Needed: 20,000 a year of the connector at the back of a compressed-air coupling. It joins the coupling's steel tube to the customer's pipe, valve or tool. The datum is its front face, toward the tube.

- Front: the tube has a G 3/4 male thread between 5 and 15.4 mm behind the datum. Ahead of the thread is a 26.9 mm shank, whose end edge must seat centrally 0.35 mm behind the datum.
- Back: G 3/4 female port to ISO 228, with at least 16.5 mm of thread free for the pipe, and a flat end face for a sealing ring.
- Tightened with an ordinary open spanner.
- Air at 16 bar; a pull of 1.63 kN.
- Rain and rough handling outdoors.
- No heavier than 120 g.

Both ends need the same G 3/4 thread, so one thread runs right through. It needs no relief or web in the middle. With 34.5 mm of length, the tube takes about 15.4 mm and 19 mm stays free for the pipe.

Hexagon bar brings its own spanner flats. I saw it to length, turn it from both ends and zinc plate it. Free-cutting steel suits the threading. A 32 mm hexagon leaves 2.8 mm of wall outside the thread and weighs about 100 g. A 36 mm one would add about 60 g and break the limit.

The front mouth opens to 27.6 mm at 45 degrees, so the shank's 26.9 mm edge centres in it 0.35 mm deep. The port's mouth opens only to 26.7 mm, which keeps the end face as wide as the hexagon allows: 26.7 to 31.9 mm, or 2.6 mm of face. That is narrow for a flat ring. The hexagon's corners are turned to 35.3 mm and chamfered at both ends.

The model, in CadQuery:

```python
"""Socket."""

import math

import cadquery as cq

PIPE_D = 26.44
SOCKET_AF, SOCKET_D, SOCKET_L = 32, 35.3, 34.5
SOCKET_FACE_D, SOCKET_CHAMFER_L, MOUTH_D = 31.9, 2, 27.6
PORT_MOUTH_D = 26.7  # as ISO 1179-1, which leaves the sealing face as wide as the hexagon allows

mouth, port = (MOUTH_D - PIPE_D) / 2, (PORT_MOUTH_D - PIPE_D) / 2
hexagon = cq.Workplane("XY").polygon(6, SOCKET_AF / math.cos(math.pi / 6)).extrude(SOCKET_L)
socket = (
    cq.Workplane("XZ")
    .polyline([
        (MOUTH_D / 2, 0), (SOCKET_FACE_D / 2, 0), (SOCKET_D / 2, SOCKET_CHAMFER_L), (SOCKET_D / 2, SOCKET_L - SOCKET_CHAMFER_L),
        (SOCKET_FACE_D / 2, SOCKET_L), (PORT_MOUTH_D / 2, SOCKET_L), (PIPE_D / 2, SOCKET_L - port), (PIPE_D / 2, mouth)])
    .close()
    .revolve(360, (0, 0, 0), (0, 1, 0))
    .intersect(hexagon)
)

result = socket
```
